Two return springs lift the ram of a bench press through a cross-piece on the rod's lower end. This is the middle of that cross-piece. Datum: the step on the rod, measured downwards.

- Rod: 49.9 mm above the step with a 1 mm chamfer, 41.7 mm below it for 39 mm. A 58 mm saddle stands against its end and carries the pressing force, which must not pass through this part.
- Two arms of 7.9 mm steel plate, 30 mm high, are welded on opposite sides, from 0 to 30 mm down, starting 29 mm from the axis.
- Each spring pulls up with 290 to 760 N, 107 mm from the axis.
- An M5 set screw in the rod keys the part against turning. It lies 33.5 mm down, 70 degrees round from one arm, and its outer end is 24.9 mm from the axis.
- Damp workshops. Quantity: 2,000 a year.

The springs push this ring up against the rod's step with 1.5 kN at most, so a plain turned ring is enough. It must take a weld, hence S355, turned from tube, and the whole yoke is zinc plated after welding.

The 42 mm bore slips over the rod's end. The length is 38.7 mm on a 39 mm seat, and the 0.3 mm left over keeps the pressing force out of the hub. The upper 30 mm is 58 mm across and matches the arms' height, so each arm is welded over its full depth. There the spring's moment is 760 × (107 − 29) = 59 N m.

Below that, the neck is turned down to 50 mm. The set screw then ends just inside its surface, in a 6 mm hole through the 4 mm wall, and keys the hub without sticking out. A 0.6 mm chamfer at the top of the bore helps it over the rod.

The model, in FreeCAD:

```python
"""Yoke hub."""

import FreeCAD as App
import Part
from FreeCAD import Vector

rod_d = 50
stub_d = 42
stub_l = 39
hub_d = 58
hub_h = 30
hub_neck = 8.7
hub_hole = 6
saddle_screw_z = 5.5

hub = Part.makeCylinder(hub_d / 2, hub_h, Vector(0, 0, -hub_h))
bottom_edge = min(hub.Edges, key=lambda e: e.CenterOfMass.z)
hub = hub.makeChamfer(0.6, [bottom_edge])

neck = Part.makeCylinder(rod_d / 2, hub_neck, Vector(0, 0, -hub_h - hub_neck))
bore = Part.makeCylinder(
    stub_d / 2, hub_h + hub_neck + 2, Vector(0, 0, -hub_h - hub_neck - 1)
)
hub = hub.fuse(neck).cut(bore)

top_edges = [e for e in hub.Edges if abs(e.CenterOfMass.z) < 1e-6]
bore_edge = min(top_edges, key=lambda e: e.Curve.Radius)
hub = hub.makeChamfer(0.6, [bore_edge])

# the saddle screw keys the hub here
saddle_hole = Part.makeCylinder(
    hub_hole / 2, rod_d, Vector(0, 0, saddle_screw_z - stub_l), Vector(0, -1, 0)
)

result = hub.cut(saddle_hole)
Part.show(result)
```
